When a robot's elbow overruns its range, this part is the last thing between a cast aluminium lug and a steel stop block. It screws into an M8 thread, 13 mm deep, in the lug's face, and its tip must stand 30 mm off that face, 114 mm from the elbow's axis. The drive can push the joint against it at 1,500 N·m, which must leave no mark. A runaway brings an estimated 215 J, to be absorbed once at no more than 40 kN; after that the part is replaced. Each arm has two, so 600 a year.

A spring or rubber block of this size would throw the arm back, so I let a soft metal post upset instead. Pure aluminium, 1050-H14, yields at about 105 MPa and then holds a fairly even force.

The drive gives 1,500 / 0.114 = 13.2 kN. On a 16 mm post that is 13,200 / 201 = 66 MPa, so it stays unmarked if its tip meets the stop squarely. On the bare casting it wouldn't: the lug's face has 1.5° of draft, while the stop's face is parallel to the elbow's axis. Across the 15 mm flat of the tip that would leave a gap of 0.4 mm, and the drive would crush the edge by about 0.25 mm. So I ask the designer of the elbow housing for a seat on each lug, 22 mm across, milled parallel to the elbow's axis and up to 0.6 mm deep, with the thread square to it. At the thread the seat is 0.3 mm deep, so the post is 30.3 mm high and its tip stands 30 mm off the cast face. On that seat the tip bears flat, but for 1.5 mm that reach past the stop's edge: 13,200 N on the other 168 mm² is 79 MPa, still below yield. In a runaway the force starts near 21 kN and rises to about 34 kN as the post thickens; at a mean of 27 kN, 8 mm of shortening takes up 215 J. This is still to be tested.

A foot, 20 mm across and 3 mm thick, spreads the blow on the casting: 34 kN on 245 mm² is 139 MPa, where the bare post round its thread would give 225.

The M8 stud is 12 mm long and ends in a 2.5 mm relief, so the foot seats flat. All of it is turned from bar in one piece.

The model, in CadQuery:

```python
"""Elbow buffer."""

import cadquery as cq

PITCH = {3: 0.5, 4: 0.7, 5: 0.8, 6: 1, 8: 1.25, 10: 1.5, 12: 1.75, 16: 2}
# on a threaded stud
d, high, m, stud, foot = 16, 30.3, 8, 12, 20  # the lug's milled seat is 0.3 deep at the thread, so the tip stands 30 off the cast face
POST_FOOT_T, POST_RELIEF = 3, 2.5  # the foot spreads the blow on the casting, and the thread ends in a relief under it

relief_d = m - 1.6 * PITCH[m]

# z = 0 is the underside of its foot.
post = (
    cq.Workplane("XY")
    .circle(foot / 2)
    .extrude(POST_FOOT_T)
    .edges("%CIRCLE")
    .chamfer(0.3)
    .faces(">Z")
    .workplane(origin=(0, 0, 0))
    .circle(d / 2)
    .extrude(high - POST_FOOT_T)
    .faces(">Z")
    .edges()
    .chamfer(0.5)
)

result = (
    post.faces("<Z")
    .workplane(origin=(0, 0, 0))
    .circle(relief_d / 2)
    .extrude(POST_RELIEF)
    .faces("<Z")
    .workplane(origin=(0, 0, 0))
    .circle(m / 2)
    .extrude(stud - POST_RELIEF)
    .faces("<Z")
    .edges()
    .chamfer(1)
)
```
